Design the removable end of an 80 mm air cylinder. Take the inner face of its snap ring as zero and measure into the cylinder.

The ring has a 77.5 mm bore and holds the cap from outside. The cap goes in through a mouth of 81 mm. The cylinder narrows from 81.5 mm at 0 to 80 mm at 2.5 mm, and stays 80 mm from there on. At rest a flat piston crown, 79.3 mm across, stands on the cap at 8 mm, pressed by a spring with 1.14 kN.

Air of 5 to 7 bar comes in through the cap from a G1/8 fitting, and 5 bar must lift the piston off. Use the O-ring we already stock for the piston, 74 x 3. The outside is washed daily. We build 3,000 cylinders a year, one cap in each.

The cap must not slide into the cylinder when it is handled, so its outer rim is 80.9 mm across and 0.8 mm thick: it stays in the tapered mouth. The rest is 79.9 mm and 8 mm thick in all.

The O-ring's groove is 74.9 mm across and 3.8 mm wide. It leaves 2.55 mm for the 3 mm cord, a 15% squeeze, and lies wholly in the 80 mm bore.

A flat piston on a flat cap would leave the air little area to start on. A recess 64 mm across and 0.5 mm deep gives 3,217 mm² x 0.5 MPa = 1.6 kN, above the spring's 1.14 kN. The G1/8 port is in its middle.

At 7 bar the 7.5 mm plate sees about 1.24 x 0.7 x (40 / 7.5)² = 25 MPa, roughly double at the port. It is turned from a slug of 304, which stands the wash.

The spring's 1.14 kN rests on the snap ring through the cap. The ring goes in, and comes out, only with the air off and a press holding the cap.

CAD program (CadQuery, mm):

```python
"""Cap. The spring holds its rim on the snap ring; its recess lets the air under the resting piston."""

import cadquery as cq

LEAD_IN = 0.5
RUN = 0.05
CYLINDER_BORE = 80
MOUTH_D = 81
CAP_T = 8
CAP_RIM = 0.8
AIR_ROOM_D = 64
AIR_ROOM_H = 0.5
PORT_D = 9.728
CAP_GROOVE_D = 74.9
SEAL_GROOVE_W = 3.8
LAND = 1.4


def ring(bore, outside, height, z=0):
    """A plain ring, or the room of a groove, from z upward."""
    return (
        cq.Workplane("XY", origin=(0, 0, z))
        .circle(outside / 2)
        .circle(bore / 2)
        .extrude(height)
    )


cap = (
    cq.Workplane("XY")
    .circle(MOUTH_D / 2 - RUN)
    .extrude(CAP_RIM)
    .faces(">Z")
    .workplane()
    .circle(CYLINDER_BORE / 2 - RUN)
    .extrude(CAP_T - CAP_RIM)
    .faces(">Z")
    .edges()
    .chamfer(LEAD_IN)
    .cut(ring(CAP_GROOVE_D, MOUTH_D, SEAL_GROOVE_W, CAP_T - LAND - SEAL_GROOVE_W))
    .faces(">Z")
    .workplane()
    .circle(AIR_ROOM_D / 2)
    .cutBlind(-AIR_ROOM_H)
    .faces("<Z")
    .workplane()
    .hole(PORT_D)
)

result = cap
```
